On a robot's lift, a carriage must interrupt a light beam just past either end of its working stroke. Please design the vane.

It mounts on a flat strip on the carriage, 6.3 mm wide and 21 mm high. Measure heights from the strip's lower end and widths from its outer edge. Two fork sensors stand beside the carriage's path. Their slots open towards the strip, from 2.5 to 10.5 mm outside its edge, and run from 1.5 mm behind the strip's face to 3.5 mm in front of it. At the lower end of the stroke one beam lies at height 0; at the upper end the other lies at height 14 mm.

Each beam must break 1 mm beyond the stroke and stay broken for the next 5 mm, up to the bumper. 200 a year.

The height follows from the two beams: 14 mm less 1 mm at either end leaves a vane 12 mm high, from 1 to 13 mm. It then covers the beam for far more than the 5 mm left before the bumper.

A flat piece will do, since the strip's face already lies inside the slots' width. Laser-cut aluminium sheet of 2 mm leaves 1.5 mm to each side of the slot. The vane is 15 mm long. It reaches 9 mm past the edge, so it enters the slot by 6.5 mm and stays 1.5 mm off its bottom; the other 6 mm lies on the strip.

Two M2 screws, 6 mm apart, keep it from turning. Their holes are drilled after cutting, and the corners are rounded to 1 mm. It is tumbled and anodised.

The model, in OpenSCAD:

```openscad
// Limit flag. Beyond each end of the stroke it breaks the beam of a limit sensor, and keeps it broken up to the bumper.
// The origin lies on the strip's face, 3 mm in from its outer edge and 7 mm above its lower end. X points inward from that edge, Y down and Z out of the face.

$fn = 96;

CLEARANCE_2 = 2.2;
SHEET_T = 2;
LIMIT_FLAG = [15, 12];
LIMIT_FLAG_SCREWS = [[0, 3], [0, -3]];
EDGE_X = 3;
CORNER_R = 1;

linear_extrude(SHEET_T)
    difference() {
        translate([EDGE_X - LIMIT_FLAG.x / 2, 0])
            offset(r = CORNER_R)
                offset(delta = -CORNER_R)
                    square(LIMIT_FLAG, center = true);
        for (p = LIMIT_FLAG_SCREWS)
            translate(p)
                circle(d = CLEARANCE_2);
    }
```
